At the front of a power broom's chassis, this part carries the sweeping head and the rear bearing of its driveshaft. Heights count from the shaft's axis.

The chassis is 328 mm wide outside. Its sides take M8 bolts 21 mm behind their front edges, at -85, +45 and +195 mm. Two 6 mm shelves, 280 mm wide, are welded on in front with undersides at +68 and +140 mm, and so is a 132 mm wide bearing bracket from -40 to +68 mm. The bearing sits behind: 52 mm housing, M8 studs 71.5 mm apart, level. Two M8 belt keepers stand at -70 mm, 49 mm either side. Covers leave room from -121 to +220 mm, and a cable's ferrule on the right side, at +90 mm, leaves 34 mm behind the chassis's front edge; a rod end lower down leaves 55 mm. Lifting the head puts 360 Nm on the part, in salt and slush. Yearly need: 1,500.

The 360 Nm reaches this part as a push and a pull of 5 kN at the two shelves, 72 mm apart. It has to go out into the chassis sides, so the part is a channel that wraps round them. Its legs take the bolts in shear: over 280 mm of height, about 640 N on each outer bolt.

One piece of 4 mm S235 is laser cut and folded, 338 mm high and 41 mm deep. It is 328.4 mm wide inside, so it slips over the chassis with 0.2 mm a side. The chassis edges start 4 mm behind the web, which clears the 4 mm inside bends.

A 52.2 mm hole pilots the bearing housing. The two 8 mm stud holes are reamed in a jig, since pressed-in studs need a true hole. Shelves and bracket are welded on before powder coating.

The model, in CadQuery:

```python
"""Mount plate."""

from math import cos, radians, sin
import cadquery as cq

SIDES = (-1, 1)


def polar(r, angle, about=(0, 0)):
    return about[0] + r * cos(radians(angle)), about[1] + r * sin(radians(angle))


SHAFT = 19.05
BEARINGS = {SHAFT: (71.5, 67, 52, 28.3)}  # PFL204: bolt pitch, width, bulge, inner ring
BRUSH = (20, 310)
WORM_DROP = 65
DRIVE_Z = BRUSH[1] - WORM_DROP
FRAME_X = 160
FRAME_T = 4
FRONT = 545
DECK = 465
FRAME_OUT = FRAME_X + FRAME_T
MOUNT_SCREWS = [(570, z) for z in (160, 290, 440)]
MOUNT_Z = 126
MOUNT_Y = FRONT - FRAME_T
PULLEY_D = 156
KEEPERS = [polar(PULLEY_D / 2 + 7.5, a, (0, DRIVE_Z)) for a in (235, 305)]  # (x, z): they keep the slack belt in the pulley's groove


def about(datum, points):
    return [tuple(v - u for u, v in zip(datum, p)) for p in points]


def holes(plane, points, d, reach=1000):
    return cq.Workplane(plane).pushPoints(points).circle(d / 2).extrude(reach, both=True)


x = FRAME_OUT + FRAME_T / 2 + 0.2
width = DECK - 1 - MOUNT_Z
middle_z = (DECK - 1 + MOUNT_Z) / 2 - DRIVE_Z
pitch, _, bulge, _ = BEARINGS[SHAFT]

# A folded strip; the bends' inside radius is FRAME_T
inside = (
    cq.Workplane("XY", origin=(0, FRAME_T, middle_z))
    .box(2 * x - FRAME_T, 41, width, centered=(True, False, True))
    .edges("|Z and <Y")
    .fillet(FRAME_T)
)
plate = (
    cq.Workplane("XY", origin=(0, 0, middle_z))
    .box(2 * x + FRAME_T, 41, width, centered=(True, False, True))
    .edges("|Z and <Y")
    .fillet(2 * FRAME_T)
    .cut(inside)
)

result = (
    plate
    .cut(holes("XZ", [(0, 0)], bulge + 0.2))  # it pilots the housing
    .cut(holes("XZ", [(s * pitch / 2, 0) for s in SIDES], 8))
    .cut(holes("XZ", about((0, DRIVE_Z), KEEPERS), 8.4))
    .cut(holes("YZ", about((MOUNT_Y, DRIVE_Z), MOUNT_SCREWS), 9))
)
```
